- Purpose: joins a rod to a lug on a robot arm, where the joint can only be closed once both are in place.
- Datum: the lug's face toward the rod.
- Lug: 40 mm thick, bored 32. Its far face is at least 64 across and has three M5 threads on a circle of 46.
- Rod end: a lip seal for a 32 shaft from 3 to 10 out, then a bearing 25 x 52 x 15 from 13 to 28. A washer and an M8 screw hold the bearing's inner ring on the pin.
- The pin goes in from the far side, through lug and bearing, by hand.
- Load: 10.5 kN across the pin at the bearing, reversing.
- 480 a year, three to a robot.

A pressed pin would need a press on a standing robot, so this one slides, and screws hold it. Its shank and journal are ground 0.02 under 32 and 25, close enough to leave no knock when the load reverses.

The shank runs on past the lug to 13, so the seal rides on the same ground surface, and its end is the bearing's shoulder. The journal stops at 27.5, half a millimetre inside the bearing, so the washer clamps the ring and not the pin.

At the lug's face the load bends the shank by 10.5 kN x 20.5 mm = 215 N m, or 67 MPa. At the journal's shoulder it is about 51. The load reverses for years, so I take 42CrMo4 for its fatigue strength.

The flange, 62 across and 6 thick, fits the lug's far face. Three countersunk M5 keep the pin from turning or backing out.

The model, in build123d:

```python
"""Flanged pin."""

import math
from build123d import *

def polar(radius, angle, origin=(0, 0)):
    return origin[0] + radius * math.cos(math.radians(angle)), origin[1] + radius * math.sin(math.radians(angle))


def circle(diameter, count, start=0):
    return [polar(diameter / 2, start + 360 * k / count) for k in range(count)]


PITCH = {3: 0.5, 4: 0.7, 5: 0.8, 6: 1.0, 8: 1.25, 10: 1.5, 12: 1.75, 16: 2.0}
CORE = {3: 2.5, 4: 3.3, 5: 4.2, 6: 5.0, 8: 6.8, 10: 8.5, 12: 10.2, 16: 14.0}
CLEAR = {3: 3.4, 4: 4.5, 5: 5.5, 6: 6.6, 8: 9.0, 10: 11.0, 12: 13.5, 16: 17.5}
SLIP = 0.04
SLIDE = 0.02
LEAD_IN = 0.5
LUG_T = 40
PIN_D = 32
PIN_HEAD = (48, 6)
PIN_FLANGE, PIN_SCREWS = 62, circle(46, 3, 90)
ROD_BEARING = (25, 52, 15)
ROD_SHOULDER = 13
FLIP = Rot(180, 0, 0)


def lathe(points, lead_in=0.0):
    """Half a section (radius, z) to revolve about Z; its outside corners are chamfered by lead_in."""
    pts = [Vector(*p) for p in points]
    sense = sum(a.cross(b).Z for a, b in zip(pts, pts[1:] + pts[:1]))
    path = []
    for before, p, after in zip(pts[-1:] + pts, pts, pts[1:] + pts[:1]):
        a, b = before - p, after - p
        sharp = lead_in and p.X > 0 and b.cross(a).Z * sense > 0 and abs(a.dot(b)) < 1e-6 and min(a.length, b.length) > 2.2 * lead_in
        path += [p + a.normalized() * lead_in, p + b.normalized() * lead_in] if sharp else [p]
    with BuildSketch(Plane.XZ) as sketch:
        Polygon(*[(p.X, p.Y) for p in (path if sense > 0 else path[::-1])], align=None)
    return sketch.sketch


def spun(points):
    return Solid.revolve(lathe(points).face(), 360, Axis.Z)


def tapped(d, depth):
    """A blind thread from z = 0 down: drilled three pitches deeper, to the drill's point."""
    r, floor = CORE[d] / 2, -depth - 3 * PITCH[d]
    return spun([(0, 0), (d / 2, 0), (d / 2, -depth), (r, -depth), (r, floor), (0, floor - r * math.tan(math.radians(20)))])


def sunk(d, through):
    """The seat of an ISO 10642 head."""
    top, r = 1.12 * d, CLEAR[d] / 2
    return spun([(0, 0), (top, 0), (r, r - top), (r, -through), (0, -through)])


def on(frame, points=((0, 0),), z=0):
    """Places at points of a frame's XY plane, lifted by z."""
    return [frame * Pos(x, y, z) for x, y in points]


def cut(tool, points=((0, 0),), z=0, frame=Location()):
    with Locations(*on(frame, points, z)):
        add(tool, mode=Mode.SUBTRACT)


JOURNAL_END = ROD_SHOULDER + ROD_BEARING[2]


def pin_section(head, edge, shank, journal):
    """The seal runs on the shank beyond the lug, and the bearing sits on the journal. Only a shank over PIN_D, for a press fit, steps down near the lug's face; this pin's runs on straight."""
    t, land, end = PIN_HEAD[1], (PIN_D - SLIP) / 2, JOURNAL_END - 0.5
    step = [(shank / 2, -2), (land, -1), (land, ROD_SHOULDER)] if shank > PIN_D else [(shank / 2, ROD_SHOULDER)]
    return lathe([(0, -LUG_T - t), (head / 2 - edge, -LUG_T - t), (head / 2, -LUG_T - t + edge), (head / 2, -LUG_T), (shank / 2, -LUG_T), *step, (journal / 2, ROD_SHOULDER), (journal / 2, end), (0, end)], LEAD_IN)


with BuildPart() as part:
    revolve(pin_section(PIN_FLANGE, 1, PIN_D - SLIDE, ROD_BEARING[0] - SLIDE), Axis.Z)
    cut(tapped(8, 15), z=JOURNAL_END - 0.5)
    cut(sunk(5, PIN_HEAD[1]), PIN_SCREWS, LUG_T + PIN_HEAD[1], FLIP)

result = part.part
```
